All the load of a glass lifter's pad frame passes through two uprights beside its hub. Please design that upright; we need 60 a year.

It stands between two horizontal rails, 76.2 mm square and 343 mm apart, and should not stand out in front of or behind them. The hub bolts against its inner side, through a 12 mm cheek and a 1 mm shim, with two M16 bolts, which run sideways through the upright inside welded-in sleeves of 25 mm outside diameter. Datum is the rails' rear face and mid-height: the bolts lie 30.5 mm forward and 112 mm up and down. An air tank stands 98 mm outboard of the inner side.

Each bolt brings 4.3 kN vertically and 3.7 kN fore and aft at the worst. Too long for our 300 mm tumbler; outdoor use.

The upright is square tube of the rails' own size, 76.2 mm, in S355. Its faces then lie flush with the rails, and both ends can be welded all round after a plain square saw cut to 343 mm. It leaves 22 mm to the tank.

Two holes of 25.25 mm go straight through in one drilling jig, so the sleeves slide in with 0.25 mm of play and line up with the hub. They sit 7.6 mm off the tube's middle, toward the rear, where the bolts are.

The wall is 4.76 mm. Each bolt's two forces combine to 5.7 kN. They act in the middle of the hub's cheek, 7 mm inboard of the inner side, so the inner wall takes the most: 5.7 × 80.8 / 71.4 = 6.45 kN, by the distances to the outer wall's middle. That is 6,450 / (4.76 × 25) = 54 MPa of bearing pressure, far below the 355 MPa at which S355 yields. Both ends are brushed to a 0.2 mm edge before welding and coating, as the piece is too long to tumble.

A 4 mm vent goes through the middle of the rear wall, 140 mm from mid-height and so clear of the sleeves. Without it the upright would be sealed once its ends and sleeves are welded all round, and the hot air inside could blow a pinhole through the last weld. A dab of sealant closes the vent after coating, to keep the rain out.

The part in build123d (millimetres):

```python
"""Hub post, about the tube's middle: z is up and +y points to the rear, so the rails' rear face lies at y = 38.1.

The Y_ depths and HUB_BOLT_Y are measured from the faces of the lifter's suction pads, and only place the holes.
"""

from collections import namedtuple
from build123d import *

BRUSHED_EDGE = 0.2  # the break on open cut edges of pieces that are too large to tumble
PAD_T = 28
PLATE_T = 6
SHOULDER_L = 12.7
FLOAT = SHOULDER_L - PLATE_T
ARM = 50.8
THICK_WALL = 4.76
Y_PAD_PLATE = -PAD_T - FLOAT
Y_ARM_BACK = Y_PAD_PLATE - PLATE_T
Y_ARM_FRONT = Y_ARM_BACK - ARM
Y_MOUNT = Y_ARM_FRONT - PLATE_T
Y_BACK = Y_MOUNT - PLATE_T
RAIL = 76.2
Y_RAIL = Y_BACK - RAIL / 2
GAP = 343  # between the rails
SLEEVE_PLAY = 0.25  # of a welded sleeve in its drilled holes
HUB_BOLT_Y, HUB_BOLT_Z = -134, 112
HUB_SLEEVE_D = 25
VENT_D, VENT_Z = 4, 140  # lets out the hot air while the last weld is made
Bore = namedtuple("Bore", "at along d depth thread tapped blind", defaults=(None, None, False))
X, Y = Vector(1, 0, 0), Vector(0, 1, 0)
HUB_POST_BORES = [Bore((-RAIL / 2, HUB_BOLT_Y - Y_RAIL, s * HUB_BOLT_Z), X, HUB_SLEEVE_D + SLEEVE_PLAY, RAIL) for s in (-1, 1)] + [
    Bore((0, RAIL / 2, VENT_Z), -Y, VENT_D, 7)]
CUT = Mode.SUBTRACT
ON_FLOOR = (Align.CENTER, Align.CENTER, Align.MIN)


def rod(d, start, end, mode=Mode.ADD):
    """A round boss, or a round hole, between two points; a number stands for that height on the z axis."""
    start, end = (Vector(0, 0, p) if isinstance(p, (int, float)) else Vector(p) for p in (start, end))
    with Locations(Plane(start, z_dir=end - start)):
        Cylinder(d / 2, (end - start).length, align=ON_FLOOR, mode=mode)


def drill(bores):
    for bore in bores:
        start = Vector(bore.at)
        rod(bore.d, start - bore.along, start + bore.along * bore.depth, CUT)
        if bore.blind:
            with Locations(Plane(start + bore.along * bore.depth, z_dir=bore.along)):
                Cone(bore.d / 2, 0, 0.3 * bore.d, align=ON_FLOOR, mode=CUT)
        if bore.thread:
            rod(bore.thread[0], start - bore.along, start + bore.along * bore.tapped, CUT)


def tube(w, h, wall, start, end, bores=(), plane=Plane.XY):
    """A length of rectangular tube, with its drilled holes."""
    with BuildPart() as part:
        with BuildSketch(plane.offset(start)):
            RectangleRounded(w, h, 2 * wall)
            RectangleRounded(w - 2 * wall, h - 2 * wall, wall, mode=CUT)
        extrude(amount=end - start)
        drill(bores)
    return part.part


sawn = tube(RAIL, RAIL, THICK_WALL, -GAP / 2, GAP / 2, HUB_POST_BORES)
axis = Axis.Z

with BuildPart() as part:
    add(sawn)
    fillet([edge for end in (0, -1) for edge in part.faces().sort_by(axis)[end].outer_wire().edges()], BRUSHED_EDGE)

result = part.part
```
